One arm of a pair of slip-joint pliers carries the upper jaw and lower handle. Origin is the pivot in its smallest setting, x toward the handles, z = 0 between the arms. The jaws meet on a line at 40° to x, passing 6 mm above the pivot (square to the line), with the work centred 24 mm out; they must enter a 10 mm gap. The other arm's pivot is 7.7 mm round with flats 6 mm apart, lying at −115° when shut. Opened 75°, it must shift at least 22 mm, in steps under 6 mm, and lock when closed. A 13 mm washer runs behind, at z = −5.49. The other arm's closing stop sits 11 mm along the pivot's travel and 8.5 mm above it, and must land sooner at wider settings. A hand presses 510 N at x = 100, y = −28, through a soft sleeve starting at x = 56; the pivot sees 4,100 N. We forge 50,000 a year, with one hardening.

The flats turn from −115° to −40° as the tool opens, so the slot runs at −40°. Six round seats of 7.8 mm at 4.9 mm pitch give 24.5 mm of travel. Their necks are 6.3 mm: the 6 mm flats pass, the 7.7 mm round does not.

The arm is forged in 42CrMo4 and hardened to 48 HRC, hard enough for teeth and tough enough for a handle. The seats, teeth and upper edge are broached straight through after the joint face is milled.

The slot leaves an upper rail only 3.9 mm wide at the first seat. A forged rib on the back, 1.4 mm high, thickens both rails and gives the washer its track at z = −5.4. The throat behind the jaw is a single 3 mm arc, to keep a sharp corner out of the most bent place. The shank's upper edge leans out by 2.5°, so the stop lands sooner in each wider seat. The jaw is 8 mm thick.

The part in CadQuery (millimetres):

```python
"""Slotted arm."""

import math
import cadquery as cq

JAW_T = 8
FACE_Z, BACK_Z = 3.3, -JAW_T / 2  # behind the jaws
DRAFT, EDGE_R = 5, 0.8
STEP_COVE, STEP_R = 2, 1  # under and over the step from arm to jaw
NECK_X = 48  # from here on the handles swell
JOINT_GAP = 0.1
COVE_R, COVE_IN = 4, 1.3  # up to the jaw; its wall lies COVE_IN inside the step's foot
RAMP_AT, RAMP_L = 37, 10.5  # up to the handle, along the slot
FLOOR_END = 37.6  # where the face runs out into the ramp, in a cove
UPPER_FLANK = [(-9, 7.4, 0), (37.6, 9.4, 3), (41, 14, 0), (-9, 14, 0)]
LOWER_FLANK = [(27, -8.9, 0), (2, -8.9, 0), (-2, -11, 0), (27, -11, 0)]
BREAK = 0.3  # both edges are chamfered, to clear the roots of the stops
JAW_ANGLE = 40
RECESS_AT = (-24, 6)  # from the pivot, along and across the line on which the jaws meet
TIP_AT = -12.3
RUN_OUT, BROACH_T = 2, 12  # how far the broach reaches past the tip, and in front of the jaw
COARSE_N, COARSE_FIRST, COARSE_STEP, COARSE_FACE = 5, (-6.4, 0), (1.75, 0.65), (0.35, 0.8)
RECESS_APEX, RECESS_END = (1.6, 3.5), 7.2
FINE_PITCH, FINE_DEPTH, FINE_LAND = 0.9, 0.4, 0.2
FINE_TIP_N, FINE_ROOT_N = 5, 3
SLOT_ANGLE = -40
SEATS, SEAT_PITCH, SEAT_D, CUSP_R = 6, 4.9, 7.8, 0.5
TRAVEL = (SEATS - 1) * SEAT_PITCH
CHANNEL_DEPTH, CHANNEL_SLOPE = 0.5, 45
CHANNEL = [(-7.8, -1.8, 5), (17.6, -23.1, 27), (27.2, -23.5, 0.4), (31.7, -18.6, 0.4), (0, 7.6, 5)]  # floor: x, y, corner radius
TRACK_W, TRACK_H, TRACK_SLOPE = 14.2, 1.4, 10  # a rib forged round the slot on the back: it stiffens the rails and carries the washer
GRIP_T = [10.3, 11.9, 13.1, 13.8, 14, 13.9, 13.5, 12.9, 12.2]  # at even steps from mouth to bulb
GRIP_WALL = 1
HANDLE_ROUND = 0.33
HANDLE_W, HANDLE_END = 9.2, [(1.7, 0.9), (3.3, 0.62), (4.9, 0.22)]  # steel in the grips

STEP_AT = (-20.7, -21, 0)  # centre of the curved step behind the jaw
STEP_FOOT_R = 17.5  # radius at its foot
ROOT = [(15.3, 0, 3)]  # how the broached face ends, behind the teeth: the throat, in one arc
# As forged, with stock where it is broached: x, y, corner radius
OUTLINE = [(-31.3, -20.2, 0), (-33.2, -17.9, 0), (-31.5, -6.8, 34), (-10.4, 18.2, 20.7), (37, -17.9, 9), (NECK_X + 2, -18.1, 0),
           (NECK_X + 2, -26.9, 0), (17, -25.9, 31), (-10.4, -2.8, 2)]
GRIP_X = (55.7, 140.5)  # mouth and bulb
# y and width at each GRIP_T
GRIP = [(-22.7, 11.9), (-23.9, 11.5), (-25.8, 10.7), (-27.5, 10), (-28.5, 9.6), (-28.6, 9.5), (-28, 9.6), (-26.8, 9.9), (-26.1, 10.7)]


def rounded_outline(corners, plane="XY", origin=(0, 0, 0)):
    """A closed wire through x, y, corner radius."""
    points = [cq.Vector(x, y, 0) for x, y, _ in corners]
    ways = [(end - start).normalized() for start, end in zip(points, points[1:] + points[:1])]
    outline = cq.Workplane(plane, origin=origin)
    for k, (_, _, radius) in enumerate(corners):
        corner, before, after = points[k], ways[k - 1], ways[k]
        half_turn = before.getAngle(after) / 2
        reach = radius * math.tan(half_turn) if radius else 0
        start = corner - before * reach
        outline = outline.lineTo(start.x, start.y) if k else outline.moveTo(start.x, start.y)
        if radius:
            middle = corner + (after - before).normalized() * (radius / math.cos(half_turn) - radius)
            outline = outline.threePointArc(middle, corner + after * reach)
    return outline.close()


def along_slot(part):
    return part.rotate((0, 0, 0), (0, 0, 1), SLOT_ANGLE)


def slot():
    """The seats in a row along x, with rounded cusps between them."""
    return (
        cq.Workplane("XY")
        .pushPoints([(k * SEAT_PITCH, 0) for k in range(SEATS)])
        .cylinder(2 * JAW_T, SEAT_D / 2)
        .edges("|Z")
        .filter(lambda cusp: abs(cusp.Center().y) > 1)
        .fillet(CUSP_R)
    )


def teeth():
    """What is broached off the jaw."""
    def fine(start, count):
        tooth = [(FINE_LAND, 0), ((FINE_PITCH + FINE_LAND) / 2, FINE_DEPTH), (FINE_PITCH, 0)]
        return [(start + k * FINE_PITCH + s, t) for k in range(count) for s, t in tooth]

    coarse = [tuple(first + k * step + end * face for first, step, face in zip(COARSE_FIRST, COARSE_STEP, COARSE_FACE))
              for k in range(COARSE_N) for end in (0, 1)]
    corners = [(TIP_AT - RUN_OUT, -BROACH_T), (TIP_AT - RUN_OUT, 2 * RUN_OUT), (TIP_AT, 2 * RUN_OUT), (TIP_AT, 0),
               *fine(-RECESS_END - FINE_LAND - FINE_TIP_N * FINE_PITCH, FINE_TIP_N),
               *coarse, RECESS_APEX, (RECESS_END, 0),
               *fine(RECESS_END, FINE_ROOT_N)]
    corners = [(s, t, 0) for s, t in corners] + ROOT + [(ROOT[0][0], -BROACH_T, 0)]
    along, across = RECESS_AT
    return (
        rounded_outline([(along + s, across + t, radius) for s, t, radius in corners])
        .extrude(JAW_T, both=True)
        .rotate((0, 0, 0), (0, 0, 1), JAW_ANGLE)
    )


def grip_rows():
    """x, y, width and thickness from mouth to bulb."""
    mouth, bulb = GRIP_X
    step = (bulb - mouth) / (len(GRIP_T) - 1)
    return [(mouth + k * step, y, width, GRIP_T[k]) for k, (y, width) in enumerate(GRIP)]


def end_rows(last, end):
    x, y, width, thick = last
    return [last] + [(x + past, y, width * scale, thick * scale) for past, scale in end]


def handle_rows():
    return [(x, y, min(width - 2 * GRIP_WALL, HANDLE_W), thick - 2 * GRIP_WALL) for x, y, width, thick in grip_rows()]


def handle_section(x, y, width, thick):
    """Widest at the parting of the dies."""
    flat = width / 2 - thick / 2 * math.tan(math.radians(DRAFT))
    radius = HANDLE_ROUND * width
    corners = [(width / 2, 0, 0), (flat, thick / 2, radius), (-flat, thick / 2, radius),
               (-width / 2, 0, 0), (-flat, -thick / 2, radius), (flat, -thick / 2, radius)]
    return rounded_outline(corners, "YZ", (x, y, 0)).val()


def arm_blank():
    """Drafted flanks, a raised jaw, rounded edges and a handle."""
    # Head and neck
    flanks = rounded_outline(OUTLINE).extrude(JAW_T, taper=DRAFT).mirror("XY", union=True)
    bend = math.acos(1 - (JAW_T / 2 - FACE_Z) / (STEP_COVE + STEP_R))
    step = (
        cq.Workplane("XZ", origin=STEP_AT)
        .moveTo(0, -JAW_T / 2)
        .lineTo(2 * NECK_X, -JAW_T / 2)
        .lineTo(2 * NECK_X, FACE_Z)
        .lineTo(STEP_FOOT_R, FACE_Z)
        .tangentArcPoint((STEP_FOOT_R - STEP_COVE * math.sin(bend), FACE_Z + STEP_COVE * (1 - math.cos(bend))), relative=False)
        .tangentArcPoint((STEP_FOOT_R - (STEP_COVE + STEP_R) * math.sin(bend), JAW_T / 2), relative=False)
        .lineTo(0, JAW_T / 2)
        .close()
        .revolve(360, (0, 0, 0), (0, 1, 0))
    )
    head = flanks.intersect(step)

    # Round the rims, except at the end that is cut off
    faces = head.faces().vals()
    flats = [face for face in faces if abs(face.normalAt().z) > 0.5]
    flank_edges = [edge for face in faces if abs(face.normalAt().z) <= 0.5 for edge in face.Edges()]
    rims = [edge for face in flats for edge in face.Edges()
            if edge.Center().x < NECK_X and any(edge.isSame(other) for other in flank_edges)]
    head = head.newObject(rims).fillet(EDGE_R)
    head = head.cut(cq.Workplane("YZ", origin=(NECK_X, 0, 0)).rect(2 * NECK_X, 2 * JAW_T).extrude(JAW_T))

    # Handle
    rows = handle_rows()
    neck = head.faces(">X").wires().val()
    handle = cq.Solid.makeLoft([neck] + [handle_section(*row) for row in rows])
    end = cq.Solid.makeLoft([handle_section(*row) for row in end_rows(rows[-1], HANDLE_END)])
    return head.union(handle).union(end)


def slotted_body():
    """The slotted arm without teeth and slot."""
    floor, rise = -JOINT_GAP / 2, FACE_Z + JOINT_GAP / 2

    # Room for the other arm
    wall = STEP_FOOT_R - COVE_IN
    cove = rounded_outline(
        [(wall, floor, COVE_R), (wall + 2 * NECK_X, floor, 0), (wall + 2 * NECK_X, floor + JAW_T, 0), (wall, floor + JAW_T, 0)],
        "XZ", STEP_AT,
    ).revolve(360, (0, 0, 0), (0, 1, 0))
    ramp = (
        cq.Workplane("XZ")
        .polyline([(-NECK_X, floor), (RAMP_AT, floor), (RAMP_AT + 2 * RAMP_L, floor + 2 * rise), (-NECK_X, floor + 2 * rise)])
        .close()
        .extrude(NECK_X, both=True)
    )
    right, left = FLOOR_END + COVE_R, FLOOR_END + COVE_R - 2 * JAW_T
    floor_end = rounded_outline(
        [(left, floor, 0), (right, floor, COVE_R), (right, floor + 2 * JAW_T, 0), (left, floor + 2 * JAW_T, 0)], "XZ"
    ).extrude(NECK_X, both=True)
    room = cove.intersect(along_slot(ramp.union(floor_end)))

    channel = rounded_outline(CHANNEL, origin=(0, 0, floor - CHANNEL_DEPTH)).extrude(FACE_Z, taper=-CHANNEL_SLOPE)

    crest_w = TRACK_W - 2 * TRACK_H * math.tan(math.radians(TRACK_SLOPE))
    track = (
        cq.Workplane("XY", origin=(TRAVEL / 2, 0, BACK_Z))
        .slot2D(TRAVEL + TRACK_W, TRACK_W)
        .workplane(offset=-TRACK_H)
        .slot2D(TRAVEL + crest_w, crest_w)
        .loft(ruled=True)
    )
    return arm_blank().cut(room).cut(channel).union(along_slot(track))


arm = slotted_body()

# Teeth, seats and upper flank
arm = (
    arm.cut(teeth())
    .cut(along_slot(slot()))
    .cut(along_slot(rounded_outline(UPPER_FLANK).extrude(JAW_T, both=True)))
)

# Chamfers along the shank
for flank in (UPPER_FLANK, LOWER_FLANK):
    chamfer = rounded_outline(flank, origin=(0, 0, -JOINT_GAP / 2 - BREAK)).extrude(3 * BREAK, taper=-45)
    arm = arm.cut(along_slot(chamfer))

result = arm
```
